Tools bolt to a robot's last axis through this piece, which must offer an ISO 9409-1-160 face with M12 threads, 28 mm in front of the reducer's output face. That output is 116 mm across. It has eight M10 threads, 17 mm deep, on a 78 mm circle, and an 8 mm pin hole on the same circle midway between two of them. The reducer's fixed case behind it is 140 mm across, with a 176 mm flange 28 mm back. The heads of sixteen M8 screws stand 8 mm forward of that flange, on a 158 mm circle. The load is 175 kg centred 360 mm from the tool face, with up to 1,040 N m about the axis. Weld spatter and frequent tool changes are normal; build 1,500 a year.

The standard gives the front: 200 mm across, a 100 mm recess 8 mm deep, and a 160 mm circle with eleven M12 and one reamed 12 mm dowel hole. Inside the recess, a 96 mm pocket goes 10 mm deeper. The heads of eight M10 × 25 lie in it flush, so a tool's spigot has the full 8 mm. The 10 mm web under them leaves 15 mm of thread engaged.

Friction carries the torque: 8 × 40 kN × 0.12 × 39 mm = 1.5 kN m, against 1.04. The overhung load adds about 4 kN to the worst screw.

A 4 mm deep step centres the flange on the output, and an 8 mm pin clocks it. A skirt, 182 mm outside and 144 mm inside, reaches 17 mm back over the case with 2 mm of air, and carries the zero mark. The piece is turned from tempered 42CrMo4, whose threads stand repeated tool changes, then drilled in a jig, tumbled and blackened.

CAD program (CadQuery, mm):

```python
"""Tool flange."""

import math
import cadquery as cq

CLEARANCE = {10: 11}
PITCH = {12: 1.75}
CLOCK_D = 8
MARK_D = 3
CARRIER_D = 116
SCREW_SIZE, SCREW_GRIP, SCREW_CIRCLE, SCREW_COUNT = 10, 10, 78, 8
PILOT = 4  # depth of a spigot in its recess
FLANGE_THICK, FLANGE_D, FLANGE_RECESS, TOOL_CIRCLE = 28, 200, 100, 160  # ISO 9409-1-160-11-M12
FLANGE_SKIRT, FLANGE_SKIRT_D = 17, 182
CLOCK = (39 * math.cos(math.radians(22.5)), 39 * math.sin(math.radians(22.5)))
TOOL_SIZE, TOOL_THREAD = 12, 22
TOOL_DRILL = round(TOOL_SIZE - PITCH[TOOL_SIZE] + 0.01, 1)
TOOL_DEPTH = TOOL_THREAD + 2 * PITCH[TOOL_SIZE]

FLANGE_PROFILE = [
    (20, -SCREW_GRIP),
    (48, -SCREW_GRIP),
    (48, 8 - FLANGE_THICK),
    (FLANGE_RECESS / 2, 8 - FLANGE_THICK),
    (FLANGE_RECESS / 2, 1 - FLANGE_THICK),
    (FLANGE_RECESS / 2 + 1, -FLANGE_THICK),
    (FLANGE_D / 2 - 1, -FLANGE_THICK),
    (FLANGE_D / 2, 1 - FLANGE_THICK),
    (FLANGE_D / 2, -4),
    (FLANGE_SKIRT_D / 2, -2),
    (FLANGE_SKIRT_D / 2, FLANGE_SKIRT),
    (72, FLANGE_SKIRT),
    (72, PILOT),
    (CARRIER_D / 2, PILOT),
    (CARRIER_D / 2, 0),
    (20, 0),
]

piece = cq.Workplane("XZ").polyline(FLANGE_PROFILE).close().revolve(360, (0, 0, 0), (0, 1, 0))

# output screws and the clocking pin, through the web
piece = (
    piece.copyWorkplane(cq.Workplane("XY"))
    .polarArray(SCREW_CIRCLE / 2, 0, 360, SCREW_COUNT)
    .hole(CLEARANCE[SCREW_SIZE])
    .copyWorkplane(cq.Workplane("XY"))
    .pushPoints([CLOCK])
    .hole(CLOCK_D)
)

# eleven tapped holes and one reamed hole in the tool face
tool_face = cq.Workplane(cq.Plane((0, 0, -FLANGE_THICK), (1, 0, 0), (0, 0, -1)))
piece = (
    piece.copyWorkplane(tool_face)
    .polarArray(TOOL_CIRCLE / 2, 30, 300, 11)
    .cboreHole(TOOL_DRILL, TOOL_SIZE, TOOL_THREAD, TOOL_DEPTH)
    .copyWorkplane(tool_face)
    .pushPoints([(TOOL_CIRCLE / 2, 0)])
    .hole(TOOL_SIZE)
)

# zero mark, drilled into the skirt
zero_mark = (
    cq.Workplane("XY", origin=(0, FLANGE_SKIRT_D / 2, FLANGE_SKIRT - 5))
    .polyline([(0, 0), (MARK_D / 2, 0), (MARK_D / 2, -1.5), (0, -1.5 - 0.3 * MARK_D)])
    .close()
    .revolve(360, (0, 0, 0), (0, 1, 0))
)

result = piece.cut(zero_mark)
```
